Two folding blades of a drone propeller are held between an upper and a lower plate, 8 mm apart; design one plate that serves as both, 80,000 a year. From the rotor's axis, the blades turn on 8 mm shoulder bolts 32 mm out on either side. Two M5 screws, 14 mm out at right angles to them, hold the stack on the motor. A round shaft head, 17 mm across and 2.5 mm high, stands in the middle under the stack. At 3,100 rpm each blade pulls outward with 1.65 kN and lifts with 60 N, centred about 290 mm from the axis. The plates run in pesticide mist, and the blades must swing freely past them.

Each plate takes half of a blade's pull, about 0.8 kN. The lift adds bending of roughly 15.5 N·m at the bolt, which two plates with middles 11 mm apart resist with 1.4 kN each. The lower plate therefore sees about 2.2 kN.

I blank it from 6061-T6 sheet, 3 mm thick, because a flat part in this number costs least from a die. Its weakest section lies across the middle, where the shaft hole and both screw holes fall in line. I widen the outline there to about 44 mm. That leaves 50 mm² and a stress of about 45 MPa.

The 17.2 mm centre hole drops over the shaft head and centres the propeller; at 3 mm the plate is thicker than the head is high. The ends are rounded close to the blade bolts. Anodising protects the plate from the spray.

The part in build123d (millimetres):

```python
"""Blade clamp."""

import math
from build123d import *

SHAFT_HEAD = 17
BLADE_X = 32
HUB_SCREW_Y = 14
CLAMP_T = 3
CUT = Mode.SUBTRACT
ASIDE = Mode.PRIVATE


def disc(d, *places):
    with BuildSketch(mode=ASIDE) as sketch:
        with Locations(*places or [(0, 0)]):
            Circle(d / 2)
    return sketch.sketch


def outline(corners, inset=0):
    """A polygon of corners (x, y) or (x, y, radius), drawn in by inset."""
    points = [c[:2] for c in corners]
    clockwise = sum(a[0] * b[1] - a[1] * b[0] for a, b in zip(points, points[1:] + points[:1])) < 0
    with BuildSketch(mode=ASIDE) as sketch:
        Polygon(*(points[::-1] if clockwise else points), align=None)
        for x, y, r in (c for c in corners if len(c) > 2):
            fillet(sketch.vertices().sort_by_distance((x, y, 0))[0], r)
        if inset:
            offset(amount=-inset, kind=Kind.INTERSECTION)
    return sketch.sketch


def pad(sketch, z0, z1, draft=0, blend=0, on=Location(), within=None, mode=Mode.ADD):
    """Extrudes a sketch from z0 to z1, narrowing by the draft; blend rounds the far edges."""
    height, solids = abs(z1 - z0), []
    for face in sketch.faces():
        if draft:
            top = Pos(0, 0, height) * face.outer_wire().offset_2d(-height * math.tan(math.radians(draft)), Kind.INTERSECTION)
            prism = Solid.make_loft([face.outer_wire(), top], ruled=True)
        else:
            prism = extrude(face, height, dir=(0, 0, 1), mode=ASIDE).solid()
        solids.append(prism.fillet(blend, prism.edges().group_by(Axis.Z)[-1]) if blend else prism)
    solids = [on * Pos(0, 0, z0) * (s if z1 > z0 else s.mirror(Plane.XY)) for s in solids]
    add([piece for s in solids for piece in (s & within).solids()] if within else solids, mode=mode)


CLAMP_OUTLINE = [(BLADE_X + 14, -12, 11), (BLADE_X + 14, 12, 11), (0, 23, 30), (-BLADE_X - 14, 12, 11), (-BLADE_X - 14, -12, 11), (0, -23, 30)]
CLAMP_HOLES = [(SHAFT_HEAD + 0.2, (0, 0))] + [(8.1, (s * BLADE_X, 0)) for s in (-1, 1)] + [(5.3, (0, s * HUB_SCREW_Y)) for s in (-1, 1)]

with BuildPart() as plate:
    pad(outline(CLAMP_OUTLINE), 0, CLAMP_T)
    for d, at in CLAMP_HOLES:
        pad(disc(d, at), 0, CLAMP_T, mode=CUT)

result = plate.part
```
